Design the link between shoulder and elbow of a robot arm. The axes are parallel, 590 mm apart. Depths count outward from the joint plane; the link stays outside it.

- Shoulder: the reducer's output face lies at 40, 124 across, with nine M10 on a 100 circle. Its fixed case is 176 across up to 12, screw heads up to 20, then 144 across up to 35.
- Elbow: output face at 34, 105 across, nine M8 on an 84 circle. Case 146 across up to 8, heads up to 14, then 120 up to 29.
- Peak torque: 1,200 N m at the shoulder, 410 at the elbow.
- End stops: 24 mm wide bumpers at radius 118 (shoulder) and 108 (elbow), 15 high, push with up to 20 kN on faces about 14 mm beside the centre line.
- A 15 mm cable bundle runs from axis to axis, entering from outside through covers seated at 73. An earth wire ends on an M5 screw inside the link.
- The screws of each output face clamp the link through a 5 mm steel ring: 120 across and bored 80 at the shoulder, 104 and 64 at the elbow. Each reducer's grease is let out on its axis, through an M8x1 plug.
- At its zero, each joint is set by a 4 mm pin on the link's centre line, at radius 109 (shoulder) and 101 (elbow).

Oil mist; 300 a year.

The link has to be light, stiff and hollow for the cables, with two deep hubs. A cored sand casting in A356 gives all that in one piece, and 300 a year pays for the pattern. The seats, cover faces and holes are machined afterwards.

The hubs are 220 and 194 mm across, to reach round the fixed reducer cases. Between them the beam narrows to 122 mm high and 42 deep, with 8 mm walls. With its rounded corners that section has a modulus of about 56,000 mm³, so 1,200 N m bends it with about 21 MPa. An end stop asks more: 20 kN at 118 mm is 2,360 N m, which makes about 42 MPa, a quarter of the 165 MPa or so at which sand-cast A356 yields in temper T6.

Each output face bears on a 15 mm plate with a 4 mm deep pilot. Stepped bores clear the case and its screw heads. Two blocks about 30 mm square grow from the inner face beside the hubs and meet the bumpers.

Large drop-shaped openings in the outer wall let a hand reach the carrier screws and lay the bundle. Eight 6 mm holes round the hubs drain the hollow, whichever way the arm leans. Where the lowest point falls midway between two holes, up to about 8 mm of oil stays until the arm moves on. One of the elbow hub's three holes lies straight across the centre line from the one beside its axis. Without it, up to about 16 mm of oil would stand in that hub when the arm leans more than 75° back from upright, as the other two are then on its upper side.

The model, in CadQuery:

```python
"""Upper arm. The shoulder turns about y, and x runs to the elbow. The joint plane lies at y = 90, and outward is +y."""

import math
import cadquery as cq

ARM_LENGTH = 590
LEAD_IN = 0.5
SPOT = 2  # depth of a spot face in a casting
BLEND = 3  # where pads, lugs and hubs grow out of a casting
SEAM = 1  # between castings that turn on each other
ZERO_PIN = 4  # the pin or key that joins the two sides of an axis at its zero
METRIC = {5: (0.8, 5.5), 8: (1.25, 9), 10: (1.5, 11)}  # pitch, clearance hole
MOTOR_Y = 18  # faces of the shoulder's and the elbow's motor, from which the reducers are measured
JOINT_Y = 90  # middle of the shoulder and elbow seams
ARM_R2, ARM_R3, ARM_WAIST = 110, 97, 61
SEAM_R2, SEAM_R3 = 100, 92
ARM_NEAR, ARM_DISH, ARM_PARTING, ARM_FAR = 106, 120, 146, 162
ARM_WALL = 8
ARM_SLOT = (280, 25, 14)  # place, length, width
ARM_BLOCK = 28
ARM_DRAINS = (90, 135, 180, 225, 270), (90, 135, 270)  # round each hub, where some pose brings it lowest
CAP_R = 78
CAP_TIP_R = 40
CAP_LENGTH = 135


def far(y, x=0, way=1):
    """A workplane that faces +y; its sketch coordinates are x and -z, or -x and z if way is -1."""
    return cq.Workplane(cq.Plane(origin=(x, y, 0), xDir=(way, 0, 0), normal=(0, 1, 0)))


def polar(r, angle, centre=(0, 0)):
    return centre[0] + r * math.cos(math.radians(angle)), centre[1] + r * math.sin(math.radians(angle))


def outline(points, on):
    """A closed outline through corners (x, y) or (x, y, radius); the first corner is sharp."""
    on = on.moveTo(*points[0])
    for k, p in enumerate(points[1:], 1):
        if len(p) == 3:
            corner, r = cq.Vector(p[0], p[1]), p[2]
            a, b = ((cq.Vector(q[0], q[1]) - corner).normalized() for q in (points[k - 1], points[(k + 1) % len(points)]))
            half = a.getAngle(b) / 2
            start, end = corner + a * (r / math.tan(half)), corner + b * (r / math.tan(half))
            crown = corner + (a + b).normalized() * (r / math.sin(half) - r)
            on = on.lineTo(start.x, start.y).threePointArc((crown.x, crown.y), (end.x, end.y))
        else:
            on = on.lineTo(*p)
    return on.close()


def spin(profile, x=0, way=1, place=(0, 0)):
    """Revolves corners (r, y) about a hub's axis, or about a parallel through a place in the hub's sketch."""
    on = cq.Workplane("XY", origin=(x + way * place[0], 0, -way * place[1]))
    return outline([(way * p[0], *p[1:]) for p in profile], on).revolve(360, (0, 0, 0), (0, 1, 0))


def drafted(plan, y, reach, angle):
    """A prism along y whose sides lean in by the draft; plan(inset, y) draws its section."""
    lean = abs(reach) * math.tan(math.radians(angle))
    return cq.Workplane(obj=cq.Solid.makeLoft([plan(0, y).val(), plan(lean, y + reach).val()], True))


def creases(part, where):
    """The sharp edges of a part whose middles pass a test."""
    body = part.val()

    def sharp(edge):
        sides = edge.ancestors(body, "Face").Faces()
        if len(sides) != 2 or edge.Length() < 0.01:
            return False
        middle = edge.positionAt(0.5)
        return where(middle) and sides[0].normalAt(middle).getAngle(sides[1].normalAt(middle)) > math.radians(2)

    return part.edges().filter(sharp)


class Cycloid:
    """A two-stage cycloidal reducer, 121 to 1, in the frame of its motor."""

    def __init__(self, flange_d, flange_t, screw, body, out_d, out_z, out_circle, out_screw):
        self.flange_d = flange_d
        self.flange_t = flange_t
        self.screw = screw
        self.body = body
        self.out_d = out_d
        self.out_z = out_z
        self.out_circle = out_circle
        self.out_screw = out_screw

    @property
    def out_holes(self):
        return [polar(self.out_circle / 2, group + a) for group in (60, 180, 300) for a in (-26, 0, 26)]


MAIN_CYCLOID = Cycloid(176, 18, 8, 144, 124, 112, 100, 10)
ELBOW_CYCLOID = Cycloid(146, 14, 6, 120, 105, 106, 84, 8)
UNITS = (MAIN_CYCLOID, ELBOW_CYCLOID)
CASE_Z = 66
OUT_PILOT = 4
OUT_PLATE = 15
CLAMP_RING_W = 20
ARM_HUBS = [(0, 1), (ARM_LENGTH, -1)]  # the shoulder's and the elbow's axis, each with its way to the other
ARM_CLIP = 15
ARM_CLIP_X = 126
ARM_CLIP_Y = 133
ARM_EARTH = (ARM_CLIP_X, -18)


def clip_reach(d):
    """From a P-clip's bundle to its screw."""
    return d / 2 + 5.5


# hub, place and diameter of the bosses for the cable clips and the earth screw
ARM_BOSSES = [(hub, (ARM_CLIP_X, clip_reach(ARM_CLIP)), 18) for hub in ARM_HUBS] + [(ARM_HUBS[1], ARM_EARTH, 16)]


def arm_plan(inset, y):
    """Two hubs, joined by arcs that touch both and leave the waist between them."""
    low, high = ARM_LENGTH, 5 * ARM_LENGTH
    run = lambda flank, r: math.sqrt((flank + r) ** 2 - (flank + ARM_WAIST) ** 2)
    for _ in range(60):
        flank = (low + high) / 2
        low, high = (flank, high) if run(flank, ARM_R2) + run(flank, ARM_R3) < ARM_LENGTH else (low, flank)
    waist = run(flank, ARM_R2)
    a2, a3 = (math.degrees(math.atan2(flank + ARM_WAIST, waist - x)) for x in (0, ARM_LENGTH))
    r2, r3 = ARM_R2 - inset, ARM_R3 - inset
    return (
        far(y)
        .moveTo(*polar(r3, a3, (ARM_LENGTH, 0)))
        .threePointArc((waist, ARM_WAIST - inset), polar(r2, a2))
        .threePointArc((-r2, 0), polar(r2, -a2))
        .threePointArc((waist, inset - ARM_WAIST), polar(r3, -a3, (ARM_LENGTH, 0)))
        .threePointArc((ARM_LENGTH + r3, 0), polar(r3, a3, (ARM_LENGTH, 0)))
        .close()
    )


def arm_beam(inset, edge):
    """The waisted beam with its dished inner face; with an inset, the room inside it."""
    plan = lambda lean, y: arm_plan(inset + lean, y)
    beam = drafted(plan, ARM_PARTING, JOINT_Y - ARM_PARTING, 2).union(
        drafted(plan, ARM_PARTING, ARM_FAR - inset - ARM_PARTING, 2)
    )
    ends = [(x, ARM_NEAR + inset) for x in (-2 * ARM_R2, ARM_R2 + 5, ARM_LENGTH - ARM_R3 - 5, ARM_LENGTH + 2 * ARM_R3)]
    dish = (
        cq.Workplane("XY")
        .moveTo(*ends[1])
        .spline([(ARM_LENGTH / 2, ARM_DISH + inset), ends[2]], tangents=[(1, 0), (1, 0)], includeCurrent=True)
        .lineTo(*ends[3])
        .lineTo(ends[3][0], 0)
        .lineTo(ends[0][0], 0)
        .lineTo(*ends[0])
        .close()
        .extrude(2 * ARM_R2, both=True)
    )
    beam = beam.cut(dish)
    return creases(beam, lambda p: abs(p.y - ARM_PARTING) > 1).fillet(edge)


ARM_BLOCKS = [SEAM_R2 + ARM_BLOCK / 2 - 1, ARM_LENGTH - SEAM_R3 - ARM_BLOCK / 2 + 1]


def arm_skin():
    face = JOINT_Y + SEAM / 2
    arm = arm_beam(0, 11)
    for hub, seam, r in zip(ARM_HUBS, (SEAM_R2, SEAM_R3), (ARM_R2, ARM_R3)):
        arm = arm.union(
            spin([(0, face), (seam, face), (r - 3, ARM_NEAR + 8), (r - 8, ARM_NEAR + 16), (0, ARM_NEAR + 16)], *hub)
        )
    for x in ARM_BLOCKS:
        block = lambda lean, y: far(y, x).rect(ARM_BLOCK - 8, ARM_BLOCK - 8).offset2D(5 - lean)
        arm = arm.union(drafted(block, ARM_NEAR + 4, face - ARM_NEAR - 4, 4))
    return creases(arm, lambda p: face + 1 < p.y < ARM_DISH).fillet(BLEND)


def cap_plan(inset, hub, y):
    """The drop shape of an arm cover, about its hub."""
    a = math.degrees(math.acos((CAP_R - CAP_TIP_R) / CAP_LENGTH))
    big, tip = CAP_R - inset, CAP_TIP_R - inset
    return (
        far(y, *hub)
        .moveTo(*polar(big, a))
        .threePointArc((-big, 0), polar(big, -a))
        .lineTo(*polar(tip, -a, (CAP_LENGTH, 0)))
        .threePointArc((CAP_LENGTH + tip, 0), polar(tip, a, (CAP_LENGTH, 0)))
        .close()
    )


CAP_SEAT = ARM_FAR + 1
CAP_SCREWS = [polar(CAP_R - 5, a) for a in (-145, -75, 75, 145)] + [polar(CAP_TIP_R - 5, a, (CAP_LENGTH, 0)) for a in (-55, 55)]
CAP_RIM = 16
SUMP = (60, 6)  # the grease pocket in the middle of each hub


def hub_seat(hub, unit):
    """The stepped bore for a reducer, with a lead-in to its pilot."""
    mouth = JOINT_Y + SEAM / 2
    heads = MOTOR_Y + CASE_Z + unit.flange_t + unit.screw + 2
    floor = MOTOR_Y + unit.out_z
    flange, body, pilot = unit.flange_d / 2 + 2, unit.body / 2 + 2, unit.out_d / 2
    return spin(
        [(0, mouth), (flange, mouth), (flange, heads), (body, heads), (body, floor - OUT_PILOT),
         (pilot + LEAD_IN, floor - OUT_PILOT), (pilot, floor - OUT_PILOT + LEAD_IN), (pilot, floor), (0, floor)],
        *hub,
    )


def boss_thread(hub, place, d=5, depth=8):
    """A blind tapped hole in a boss."""
    pitch = METRIC[d][0]
    core = round(d - pitch + 0.01, 1) / 2
    end, drill_end = ARM_CLIP_Y - depth, ARM_CLIP_Y - depth - 3 * pitch
    return spin(
        [(0, ARM_CLIP_Y), (d / 2, ARM_CLIP_Y), (d / 2, end), (core, end), (core, drill_end), (0, drill_end - 0.6 * core)],
        *hub, place,
    )


def clamp_seat(unit):
    """Inner and outer diameter of the face under a clamp ring."""
    return unit.out_circle - CLAMP_RING_W - 4, unit.out_circle + CLAMP_RING_W + 1


def arm_room():
    """The hollow of the beam, open to both covers and to the slot."""
    room = arm_beam(ARM_WALL, 4)
    for hub, unit in zip(ARM_HUBS, UNITS):
        room = room.union(cap_plan(CAP_RIM, hub, CAP_SEAT + 5).extrude(-ARM_WALL - 8))
        shelf = MOTOR_Y + CASE_Z + unit.flange_t + unit.screw + 11
        plate = MOTOR_Y + unit.out_z + OUT_PLATE + SPOT
        room = room.cut(
            spin(
                [(0, MOTOR_Y), (unit.flange_d / 2 + 24, MOTOR_Y), (unit.flange_d / 2 + 24, shelf, 5),
                 (unit.body / 2 + 11, shelf, 4), (unit.body / 2 + 11, plate - 10, 4), (unit.out_d / 2, plate), (0, plate)],
                *hub,
            )
        )
    for hub, place, d in ARM_BOSSES:
        boss = lambda lean, y: far(y, *hub).pushPoints([place]).circle(d / 2 - lean)
        room = room.cut(drafted(boss, ARM_CLIP_Y, -25, -3))
    return room.union(far(ARM_DISH - 2, ARM_SLOT[0]).slot2D(*ARM_SLOT[1:]).extrude(ARM_WALL + 6))


def arm_outside():
    arm = arm_skin()
    for hub in ARM_HUBS:
        pad = lambda lean, y: cap_plan(lean, hub, y)
        arm = arm.union(drafted(pad, CAP_SEAT, -2, -5))  # pads for the covers
    for hub, unit in zip(ARM_HUBS, UNITS):
        mouth, floor = MOTOR_Y + CASE_Z, MOTOR_Y + unit.out_z + SUMP[1]
        arm = arm.cut(spin([(0, mouth), (SUMP[0] / 2 + 2, mouth), (SUMP[0] / 2, floor, 4), (0, floor)], *hub))
    return arm


arm = arm_outside().cut(arm_room())

for hub, unit, seam, r, angles in zip(ARM_HUBS, UNITS, (SEAM_R2, SEAM_R3), (ARM_R2, ARM_R3), ARM_DRAINS):
    plate = MOTOR_Y + unit.out_z + OUT_PLATE
    inner, outer = clamp_seat(unit)
    arm = arm.cut(hub_seat(hub, unit))
    # carrier screws
    arm = arm.cut(far(plate, *hub).pushPoints(unit.out_holes).circle(METRIC[unit.out_screw][1] / 2).extrude(-OUT_PLATE))
    # grease outlet
    arm = arm.cut(far(plate + SPOT, *hub).circle(8 / 2).extrude(SUMP[1] - OUT_PLATE - SPOT))
    # cover screws
    arm = arm.cut(far(CAP_SEAT, *hub).pushPoints(CAP_SCREWS).circle(4 / 2).extrude(-ARM_WALL - 1))
    # mastering groove
    arm = arm.cut(far(JOINT_Y + SEAM / 2, *hub).pushPoints([(seam + 5, 0)]).slot2D(22 + ZERO_PIN, ZERO_PIN).extrude(3))
    # drains
    drains = [polar(r - ARM_WALL - 3.5, a) for a in angles]
    arm = arm.cut(far(ARM_FAR, *hub).pushPoints(drains).circle(6 / 2).extrude(-ARM_WALL - 4))
    # face under the clamp ring
    arm = arm.cut(far(plate, *hub).circle(outer / 2).circle(inner / 2).extrude(SPOT))

# cable clips and earth screw
for hub, place, _ in ARM_BOSSES:
    arm = arm.cut(boss_thread(hub, place))

result = arm
```
